Fuses, contactors and one plug socket need an upright mounting behind the vehicle's rear service opening, which is 289 mm wide inside its frame. Datum: the middle of the mounting face, at the top of the shelf it stands on; x to the right seen from behind, heights above the shelf, in mm.

- Shelf screws, M5: x ±160, at 20.3 and 72.3 from the face toward the vehicle's front. Stay within x ±178 on the shelf.
- Each unit has two M4 screws, level with its centre: fuses at x −108, 40 and 106, height 42.7 (screws ±24); contactor −34, 42.7 (±33); fuse block −68, 147.7 (±68); relay 40, 127.7 and charge contactor 106, 127.7 (±26 each); socket 96, 205.7 (±36), with a 24 cable hole at its centre.

The units weigh about 1.3 kg together and are changed from behind only. The vehicle's deck cover lies 257.7 above the shelf. It jolts over floor joints. One per vehicle.

Units that are changed only from behind need captive threads, so all sixteen M4 positions have holes for clinch nuts pressed into the sheet. The panel is 2.28 mm DC01, laser-cut and bent, then powder coated.

A flat plate on a shelf would shake over joints. Two cheeks are therefore bent forward, 84 mm deep at the foot and sloping back to 18 mm, and they brace the face against its 1.3 kg of units. Each cheek ends in an outward foot with two 6.5 mm holes, wide enough for the M5 screws to find their threads.

The face is 292 mm wide, and the units on it reach no further than 142 mm from the middle, so they all show through the 289 mm opening. The top is stepped: it rises to 228 mm only where the socket sits, and stops at 168 mm over the fuse block. That leaves 30 mm under the deck cover. Gaps beside the bends keep them from tearing into each other.

The right-hand nuts of the charge contactor and the socket, at x 132, set the sheet's edge above the right cheek. An M4 clinch nut needs 6.9 mm from its centre to the edge, or the edge bulges and the nut may turn. With the 3 mm gap that the other bends have, the edge would lie at x 138.2 and leave only 6.2 mm. It therefore stands at x 139, which gives 7 mm and still stays 2.2 mm clear of the bend.

The part in FreeCAD (millimetres):

```python
"""Power panel. Its mounting face is on y = 0, with the vehicle's front toward +y; z is the height above the floor, and the shelf's top is at 302.28."""

import math
import FreeCAD as App
import Part
from FreeCAD import Vector

BRACKET_T = 2.28
BEND_R = 2.5
WIDE = {4: 5.5, 5: 6.5, 6: 8.5, 10: 13}  # wide holes by thread, for screws whose threads sit in a welded frame, which strays by 0.5 to 1
CLINCH_HOLE = {3: 4.2, 4: 5.4, 5: 6.4}
CLINCH_EDGE = 7  # from an M4 clinch nut's centre to the sheet's edge; it needs 6.9
GLAND_HOLE = 24
RAIL_X = 160
CONTROL_Z = 300
SHELF_SCREW_YS = (160, 320, 372)
POWER_Y = 390
POWER_HALF = 146
CONTACTOR = (50, 50, 55)
FUSE = (32, 56, 35)
BUS = (120, 36, 32)
CHARGE_CONTACTOR = (36, 50, 45)
PRECHARGE = (36, 50, 30)
HOOD_SOCKET = (56, 34, 12)
EAR = 8


def corner_arc(a, b, c, r):
    """Start, middle and end of the arc of radius r that rounds the corner a-b-c."""
    u, v = (a - b).normalize(), (c - b).normalize()
    half = u.getAngle(v) / 2
    return b + u * (r / math.tan(half)), b + (u + v).normalize() * (r / math.sin(half) - r), b + v * (r / math.tan(half))


def outline(points, upright=False):
    """A face through corners (x, y) or (x, y, radius); if upright, the second number is z."""
    spots = [Vector(p[0], 0, p[1]) if upright else Vector(p[0], p[1], 0) for p in points]
    corners = []
    for k, p in enumerate(points):
        r = p[2] if len(p) > 2 else 0
        corners.append(corner_arc(spots[k - 1], spots[k], spots[(k + 1) % len(spots)], r) if r else (spots[k],))
    edges = []
    for here, ahead in zip(corners, corners[1:] + corners[:1]):
        if len(here) == 3:
            edges.append(Part.Arc(*here).toShape())
        if (ahead[0] - here[-1]).Length > 1e-6:
            edges.append(Part.makeLine(here[-1], ahead[0]))
    return Part.Face(Part.Wire(edges))


def ears(size, centre=(0, 0)):
    """The two screws in the foot of a unit of that size."""
    return [(centre[0] + s * (size[0] / 2 + EAR), centre[1]) for s in (-1, 1)]


FUSE_AT, CONTACTOR_AT, CONTROL_FUSE_AT, CHARGE_FUSE_AT = [(x, 345) for x in (-108, -34, 40, 106)]
BUS_AT, PRECHARGE_AT, CHARGE_CONTACTOR_AT, HOOD_SOCKET_AT = (-68, 450), (40, 430), (106, 430), (96, 508)
POWER_UNITS = [(FUSE, FUSE_AT), (CONTACTOR, CONTACTOR_AT), (FUSE, CONTROL_FUSE_AT), (FUSE, CHARGE_FUSE_AT), (BUS, BUS_AT), (PRECHARGE, PRECHARGE_AT), (CHARGE_CONTACTOR, CHARGE_CONTACTOR_AT), (HOOD_SOCKET, HOOD_SOCKET_AT)]
POWER_EARS = [spot for size, centre in POWER_UNITS for spot in ears(size, centre)]
CONTROL_SHELF_SCREWS = [(s * RAIL_X, y) for y in SHELF_SCREW_YS for s in (-1, 1)]  # the last four also hold the power panel

shelf, relief, reach = CONTROL_Z + BRACKET_T, BRACKET_T + BEND_R + 3, POWER_Y + BRACKET_T - SHELF_SCREW_YS[1] + 12
edge = max(x for x, _ in POWER_EARS) + CLINCH_EDGE  # the face's right edge above the cheek
inside = POWER_HALF - BRACKET_T
outer_r = BEND_R + BRACKET_T

# face and cheeks
channel = outline([
    (-POWER_HALF, reach), (-POWER_HALF, 0, outer_r), (POWER_HALF, 0, outer_r), (POWER_HALF, reach),
    (inside, reach), (inside, BRACKET_T, BEND_R), (-inside, BRACKET_T, BEND_R), (-inside, reach),
])
channel.translate(Vector(0, 0, shelf + relief))
channel = channel.extrude(Vector(0, 0, 425 - shelf - relief))

# feet on the shelf
foot = outline([
    (inside, shelf + 25), (inside, shelf, outer_r), (RAIL_X + 12, shelf),
    (RAIL_X + 12, shelf + BRACKET_T), (POWER_HALF, shelf + BRACKET_T, BEND_R), (POWER_HALF, shelf + 25),
], upright=True)
foot.translate(Vector(0, relief, 0))
foot = foot.extrude(Vector(0, reach - relief, 0))
other_foot = foot.mirror(Vector(0, 0, 0), Vector(1, 0, 0))

# the face above the cheeks
upper = outline([
    (relief - POWER_HALF, 400), (edge, 400), (edge, 530, 6), (50, 530, 6), (50, 470, 10),
    (-POWER_HALF, 470, 6), (-POWER_HALF, 432, 2), (relief - POWER_HALF, 432),
], upright=True).extrude(Vector(0, BRACKET_T, 0))

# the cheeks' sloping front
slope = Part.Face(Part.makePolygon([
    Vector(-POWER_HALF, 18, 425), Vector(-POWER_HALF, reach, shelf + 28),
    Vector(-POWER_HALF, reach, 425), Vector(-POWER_HALF, 18, 425),
])).extrude(Vector(2 * POWER_HALF, 0, 0))

panel = channel.cut(slope).multiFuse([foot, other_foot, upper]).removeSplitter()

holes = [Part.makeCylinder(CLINCH_HOLE[4] / 2, BRACKET_T, Vector(x, 0, z), Vector(0, 1, 0)) for x, z in POWER_EARS]
holes.append(Part.makeCylinder(GLAND_HOLE / 2, BRACKET_T, Vector(HOOD_SOCKET_AT[0], 0, HOOD_SOCKET_AT[1]), Vector(0, 1, 0)))
holes += [Part.makeCylinder(WIDE[5] / 2, BRACKET_T, Vector(x, POWER_Y + BRACKET_T - y, shelf)) for x, y in CONTROL_SHELF_SCREWS[2:]]

result = panel.cut(holes)
Part.show(result)
```
